The lift arm's column is only 20 mm thick, and the deck below it is 6.35 mm plate. Design the piece between them, which spreads the column's load. Datum: the deck's top at the robot's centre, x to the right, y ahead.

The column's sole is 28 mm above the deck, from x −57 to −37 and y 69 to 167. It is pulled down from below the deck by three M8 screws at x −47, y 98, 124 and 150, and must be located exactly. Braking with the arm raised puts about 45 N m on it, fore and aft.

Cables rise through a grommet at x −85, y 112, whose lip is 33 mm across. Keep off the battery lid, which begins at x −53 behind y 19 and runs on across behind y −103. Stay behind y 195 and, for the deck's screw heads, to the right of x −119. We build 150 a year, for indoor use.

The column alone would load the deck over less than 100 mm. The foot stretches that to 278 mm, as far back as the battery lid allows. Its own three M8 screws span 244 mm fore and aft, so 45 N m becomes about 185 N at the ends.

It is milled from 6061 plate, since a casting tool would not pay at 150 a year. Everything is cut from below: threads, pocket and holes. The top is only faced, which gives the column a flat seat.

The column's screws pass straight through 9 mm holes, so they clamp deck, foot and column in one stack. Two 6 mm dowels between those screws locate the column.

A pocket 24 mm deep lightens the long rear part and leaves a 4 mm roof and walls of about 6 mm. The cable hole is 38 mm wide, which clears the grommet's lip by 2.5 mm all round.

CAD program (CadQuery, mm):

```python
"""Foot."""

import cadquery as cq

PITCH = {3: 0.5, 4: 0.7, 5: 0.8, 6: 1.0, 8: 1.25, 12: 1.75}
CLEAR = {3: 3.4, 4: 4.5, 5: 5.5, 6: 6.6, 8: 9.0}
DOWEL_SEAT = 5.98
DECK_Z = 224
FOOT_TOP, FOOT_LEFT, COLUMN_Z = 252, -114, (-57, -37)
COLUMN_X = sum(COLUMN_Z) / 2
FOOT_PLAN = [(FOOT_LEFT, -88), (-102, -100), (-68, -100), (-56, -88), (-56, 20), (COLUMN_Z[1], 45), (COLUMN_Z[1], 178), (FOOT_LEFT, 178)]
COLUMN_SCREWS, COLUMN_DOWELS = (98, 124, 150), (111, 137)
FOOT_SCREWS, HARNESS_AT, HARNESS_HOLE = [(-85, -82), (-95, 50), (-95, 162)], (-85, 112), 30


def drill(body, places, diameter, depth):
    tools = cq.Workplane("XY").pushPoints(places).circle(diameter / 2).extrude(depth)
    return body.cut(tools)


def tap(body, places, size, depth):
    """Blind threads, with their core holes two pitches deeper."""
    body = drill(body, places, size, depth)
    return drill(body, places, round(size - PITCH[size] + 0.01, 1), depth + 2 * PITCH[size])


part = (
    cq.Workplane("XY")
    .polyline(FOOT_PLAN)
    .close()
    .extrude(FOOT_TOP - DECK_Z)
    .edges("|Z")
    .fillet(8)
)
pocket = (
    cq.Workplane("XY")
    .box(46, 100, FOOT_TOP - DECK_Z - 4, centered=(True, True, False))
    .edges("|Z")
    .fillet(10)
    .translate((-85, -18, 0))
)
part = part.cut(pocket)
part = drill(part, [HARNESS_AT], HARNESS_HOLE + 8, FOOT_TOP - DECK_Z)
part = drill(part, [(COLUMN_X, y) for y in COLUMN_SCREWS], CLEAR[8], FOOT_TOP - DECK_Z)
part = drill(part, [(COLUMN_X, y) for y in COLUMN_DOWELS], DOWEL_SEAT, FOOT_TOP - DECK_Z)
part = tap(part, FOOT_SCREWS, 8, 17)

result = part
```
